At each end of its swing, a robot's lower arm runs against a steel cup that folds in a crash. The arm is cast iron, and the cup's thin edge would cut into it. A replaceable piece is needed for each of three milled seats on the arm; a cup strikes two of them.

What it must do:
- Take the cup's open end, a ring 42 mm outside with a 2.5 mm wall, square on and centred, with 90 kN.
- Spread that force on the iron.
- Sit on a flat milled seat with one M6 thread at the centre of the blow. The narrowest seats are 46 mm wide at the thread and taper to 44.8 mm at 22 mm out from it; 22 mm the other way, a fillet begins.
- Leave nothing standing above its face.
- Come off with a hex key after a crash.

Number needed: 4,500 a year, for an oily workshop.

The cup's edge has an area of π x 39.5 x 2.5 = 310 mm², so 90 kN presses with 290 MPa. S355 bears that; S235 would be marked at every crash. A flat plate needs no more than laser cutting and one countersink, and blackening is finish enough under oil.

The pad is 44 mm square with 4 mm corners. It covers the 42 mm ring with 1 mm to spare and stays on the flat of the seat: it ends where the fillet begins, and has at least 0.4 mm a side where the seat is narrowest. At 6.35 mm thickness the force spreads inward at about 45 degrees, to a ring of some 920 mm² on the iron. The pressure falls to about 100 MPa there.

One countersunk M6 screw holds it. The 6.6 mm hole is countersunk to 14 mm, so the 13.4 mm head lies just below the face. The blow goes straight into the seat, so the screw only keeps the pad in place.

The model, in FreeCAD:

```python
"""Stop pad."""

import FreeCAD as App
import Part
from FreeCAD import Vector

PLATE = 6.35
CLEAR = {4: 4.5, 5: 5.5, 6: 6.6, 8: 9, 10: 11, 12: 13.5, 16: 17.5, 20: 24}
STOP_PAD = 44
PAD_SINK = 14

plate = Part.makeBox(STOP_PAD, STOP_PAD, PLATE, Vector(-STOP_PAD / 2, -STOP_PAD / 2, 0))
corners = [e for e in plate.Edges if e.BoundBox.ZLength > PLATE / 2]
plate = plate.makeFillet(4, corners)

# 90 degree countersink: as deep as the radius grows
sink = (PAD_SINK - CLEAR[6]) / 2
hole = Part.makeCylinder(CLEAR[6] / 2, PLATE)
countersink = Part.makeCone(CLEAR[6] / 2, PAD_SINK / 2, sink, Vector(0, 0, PLATE - sink))
plate = plate.cut(hole).cut(countersink)

result = plate
Part.show(result)
```
